Design the member that ties the two sides of a dispensing robot's welded steel frame together. Two lie under the work deck and one lies at floor level.

- It fits between two side rails, 38.1 mm square tubes whose inner faces are 543.9 mm apart. It is welded to both, all round.
- Under the deck, a flat steel pad lies across each joint, partly on the rail and partly on this member, and is welded to both.
- Each pad brings up to 300 N, acting 22 mm from the rail's face.
- The frame goes through a coating oven after welding.
- Yearly need: 900.

The pads set the height. Each lies across the rail and this member, so the two tops must be level. A 38.1 mm square tube does that. Its upright walls meet the rail's side face to face. Its top and bottom walls end at the rail's 3.5 mm rounded corners, which leaves a groove 0.6 mm wide at the root and 3.5 mm at the surface. The weld fills the groove, and is ground flush on top where a pad will lie.

Strength is no issue. 300 N at 22 mm gives 6.6 N m at the weld. With a 1.6 mm wall the tube's section modulus is about 2,600 mm³, so the stress stays under 3 MPa.

It is mild steel, sawn square to 543.9 mm. The welds close both ends, and trapped air would blow through the last bead or swell in the oven. A 3.5 mm hole in the middle of one wall lets it out. The hole sits at mid-length, far from the loaded ends.

The model, in OpenSCAD:

```openscad
// Cross tube.

$fn = 96;
eps = 0.01;

TUBE = 38.1;
TUBE_WALL = 1.6;
TUBE_R = 3.5;
VENT_D = 3.5;
FRAME_X = 291;
FRAME_IN = FRAME_X - TUBE / 2;

module rounded(w, h, r) {
    offset(r = r)
        square([w - 2 * r, h - 2 * r], center = true);
}

// A square tube along x, centred on the origin.
module square_tube(length, size = TUBE) {
    inner = size - 2 * TUBE_WALL;
    rotate([90, 0, 90])
        difference() {
            linear_extrude(height = length, center = true)
                rounded(size, size, TUBE_R);
            linear_extrude(height = length + 2 * eps, center = true)
                rounded(inner, inner, TUBE_R - TUBE_WALL);
        }
}

difference() {
    square_tube(2 * FRAME_IN);

    // Vent through the wall on the -y side only.
    rotate([90, 0, 0])
        cylinder(d = VENT_D, h = TUBE);
}
```
